Four ball blocks, a toothed belt and the tooling table of a linear axis meet in this moving piece; 500 a year. From the carriage's middle and the block tops, the 34 mm wide blocks stand 40 mm out and 50 mm along, with M4 threads 26 x 26 mm apart and grease ports 40 mm out, 25 mm along; the table's 68 x 108 mm foot, loaded with 600 N, sits 18 mm up on M6 screws 27 mm out, 0 and 46 mm along, with two diagonal 5 mm dowels 19 mm out, 32 mm along, and feeds grease 29 mm out, 25 mm along; the two ends of a 25 mm wide 5M belt arrive 6.8 mm up, teeth down, pulling up to 1,200 N. The passage above the blocks is 118 mm wide and 19 mm high, and buffers 45 mm out meet it 100 mm along.

Belt, blocks and table all need accurate seats on one piece, so it is milled from 6061 aluminium, 116 x 200 mm and 18 mm thick over the blocks.

A keel 4 mm deep runs between the blocks. One flank bears on the left pair and lines them up; the other stays 0.5 mm clear, so the right pair can follow its own rail.

Each belt end lies in a bed with nine tooth grooves: 1,200 / 9 = 133 N a tooth. Four M4 threads beside the belt take a clamp from above. The beds are 44 mm wide, which leaves solid metal where the buffers strike.

The sixteen block screws sit in counterbores 6.2 mm deep, so their heads stay below the table's seat. Cross drillings 9 mm above the blocks carry the grease from 29 mm out to the ports at 40 mm. The dowel holes are reamed to 4.98 mm, to hold the dowels tight.

The part in build123d (millimetres):

```python
"""Saddle. Heights count from the underside of the axis's base, so the block tops lie at z = 40."""

import math
from dataclasses import dataclass
from build123d import *

UP = (0, 0, 1)
DOWN = (0, 0, -1)
HANGS = (Align.CENTER, Align.CENTER, Align.MAX)
PITCH = {3: 0.5, 4: 0.7, 5: 0.8, 6: 1}


@dataclass
class Holes:
    """Like holes in the face that looks along `way`. A blind thread's core goes three pitches deeper, or on as a passage."""
    way: tuple
    at: list
    d: float
    depth: float
    kind: str = "drill"  # or tap, ream
    blind: bool = False
    bore: tuple = (0, 0)  # counterbore: diameter, depth
    sink: float = 0
    passage: float = 0  # depth from the face


def pm(half, middle=0):
    return [middle - half, middle + half]


def row(count, step, middle=0):
    return [middle + (k - (count - 1) / 2) * step for k in range(count)]


def grid(*axes):
    xs, ys, zs = (a if isinstance(a, list) else [a] for a in axes)
    return [(x, y, z) for x in xs for y in ys for z in zs]


AXIS_Z = 28.3
RAIL_X = 40
RAIL_PLAY = 0.5
SEAT_Z = 12
BLOCK_Y, BLOCK_W, BLOCK_H, BLOCK_HOLES, BLOCK_PORT = 50, 34, 28, 26, 25  # square block 15, greased from the top
TOOTH = 5
CORD = 0.57
GROOVE_DEPTH = 2.1
MAIN_TEETH = 24
MAIN_BELT_W = 25


def tip_radius(teeth):
    return teeth * TOOTH / (2 * math.pi) - CORD


BELT_Z = AXIS_Z + tip_radius(MAIN_TEETH)
SADDLE_X, SADDLE_Y, SADDLE_Z, SADDLE_TOP = 58, 100, SEAT_Z + BLOCK_H, 58
KEEL_XS, KEEL_Z = (BLOCK_W / 2 - RAIL_X, RAIL_X - BLOCK_W / 2 - RAIL_PLAY), SADDLE_Z - 4  # the left blocks bear on its flank
BELT_SLOT_X, BELT_SLOT_Z, BELT_SLOT_R = MAIN_BELT_W / 2 + 1, BELT_Z - 2.5, 3.2
BED_X, BED_Y, BED_R, GROOVE_X = 22, 52, 7.5, MAIN_BELT_W / 2 + 0.3  # beds for the belt's ends
CLAMP_Y = 77.5
CLAMP_L = 45
CLAMP_H = 6
CLAMP_GROOVE = 3
DECK_Z = 71.5
STEP_Z = 67.5
GREASE_X = 29
GREASE_Y = BLOCK_Y - BLOCK_PORT
GALLERY_Z = 49
GREASE_D = 3.3
PLUG_L = 5
O_RING_SEAT = (7.5, 1.2)
BLOCK_TAPS = Holes(UP, grid(pm(BLOCK_HOLES / 2), pm(BLOCK_HOLES / 2), BLOCK_H), 4, 5)
BLOCKS = grid(pm(RAIL_X), pm(BLOCK_Y), SEAT_Z)
CLAMP_BOLTS = Holes(UP, grid(pm(17.5), pm(12.5), CLAMP_H), 4.5, CLAMP_H)
CLAMP_GROOVES = [y for middle in pm(CLAMP_Y) for y in row(CLAMP_L // TOOTH, TOOTH, middle)]
DOWELS = [(s * 19, s * 32, SADDLE_TOP) for s in pm(1)]
TABLE_BOLTS = [Holes(UP, grid(pm(27), ys, top), 6.6, top - SADDLE_TOP, bore=(11, sunk)) for ys, top, sunk in ((0, DECK_Z, 6.5), (pm(46), STEP_Z, 5.7))]
BLOCK_BOLTS = Holes(UP, [(x + u, y + v, SADDLE_TOP) for x, y, _ in BLOCKS for u, v, _ in BLOCK_TAPS.at], 4.5, SADDLE_TOP - SADDLE_Z, bore=(7.5, 6.2))
GREASE_IN = Holes(UP, grid(pm(GREASE_X), pm(GREASE_Y), SADDLE_TOP), GREASE_D, SADDLE_TOP - GALLERY_Z, blind=True, bore=O_RING_SEAT)
GALLERIES = [Holes((s, 0, 0), grid(s * SADDLE_X, pm(GREASE_Y), GALLERY_Z), 5, PLUG_L + 2, "tap", True, passage=SADDLE_X - GREASE_X + 2) for s in pm(1)]
GREASE_OUT = Holes(DOWN, grid(pm(RAIL_X), pm(GREASE_Y), SADDLE_Z), GREASE_D, GALLERY_Z - SADDLE_Z, blind=True)
SADDLE_HOLES = [BLOCK_BOLTS, GREASE_IN, *GALLERIES, GREASE_OUT, Holes(UP, DOWELS, 4.98, 7, "ream", True),  # the dowels are tight in the saddle
                Holes(DOWN, [(u, y + v, KEEL_Z) for y in pm(CLAMP_Y) for u, v, _ in CLAMP_BOLTS.at], 4, BELT_Z - KEEL_Z, "tap")]
TABLE_TAPS = Holes(UP, [(x, y, SADDLE_TOP) for h in TABLE_BOLTS for x, y, _ in h.at], 6, SADDLE_TOP - SADDLE_Z, "tap")


def drill(*groups):
    for h in groups:
        with Locations(*[Plane(p, z_dir=h.way) for p in h.at]):
            Cylinder(h.d / 2, h.depth, align=HANGS, mode=Mode.SUBTRACT)
            if h.blind:
                core, more = {"tap": (h.d - PITCH.get(h.d, 0), 3 * PITCH.get(h.d, 0)), "ream": (h.d - 0.2, 1), "drill": (h.d, 0)}[h.kind]
                deep = h.passage or h.depth + more
                Cylinder(core / 2, deep, align=HANGS, mode=Mode.SUBTRACT)
                with Locations((0, 0, -deep)):
                    Cone(0, core / 2, 0.3 * core, align=HANGS, mode=Mode.SUBTRACT)
            if h.bore[0]:
                Cylinder(h.bore[0] / 2, h.bore[1], align=HANGS, mode=Mode.SUBTRACT)
            if h.sink:
                Cone(h.d / 2, h.sink - h.d / 2, h.sink - h.d, mode=Mode.SUBTRACT)


def block(xs, ys, zs, mode=Mode.ADD):
    with Locations((sum(xs) / 2, sum(ys) / 2, sum(zs) / 2)):
        Box(*(abs(b - a) for a, b in (xs, ys, zs)), mode=mode)


def panel(us, vs, radius=0, mode=Mode.ADD):
    size = abs(us[1] - us[0]), abs(vs[1] - vs[0])
    with Locations((sum(us) / 2, sum(vs) / 2)):
        RectangleRounded(*size, radius, mode=mode) if radius else Rectangle(*size, mode=mode)


def tooth_groove():
    """Takes one HTD 5M tooth of the main belt."""
    with BuildPart() as groove:
        Box(2 * GROOVE_X + CLAMP_GROOVE, CLAMP_GROOVE, 2 * GROOVE_DEPTH)
        fillet(groove.edges(), CLAMP_GROOVE / 2 - 0.01)
    return groove.part


with BuildPart() as saddle:
    with BuildSketch(Plane.XY.offset(SADDLE_Z)):
        panel(pm(SADDLE_X), pm(SADDLE_Y), 2)
    extrude(amount=SADDLE_TOP - SADDLE_Z)
    block(KEEL_XS, pm(SADDLE_Y), (KEEL_Z, SADDLE_Z))
    with BuildSketch(Plane.XY.offset(BELT_SLOT_Z)):
        panel(pm(BELT_SLOT_X), pm(CLAMP_Y - CLAMP_L / 2), BELT_SLOT_R)
    extrude(amount=SADDLE_TOP - BELT_SLOT_Z, mode=Mode.SUBTRACT)
    with BuildSketch(Plane.XY.offset(BELT_Z)):
        for s in pm(1):
            panel(pm(BED_X), (s * BED_Y, s * (SADDLE_Y + BED_R)), BED_R)
    extrude(amount=SADDLE_TOP - BELT_Z, mode=Mode.SUBTRACT)
    with Locations(*grid(0, CLAMP_GROOVES, BELT_Z)):
        add(tooth_groove(), mode=Mode.SUBTRACT)
    drill(TABLE_TAPS, *SADDLE_HOLES)

result = saddle.part
```
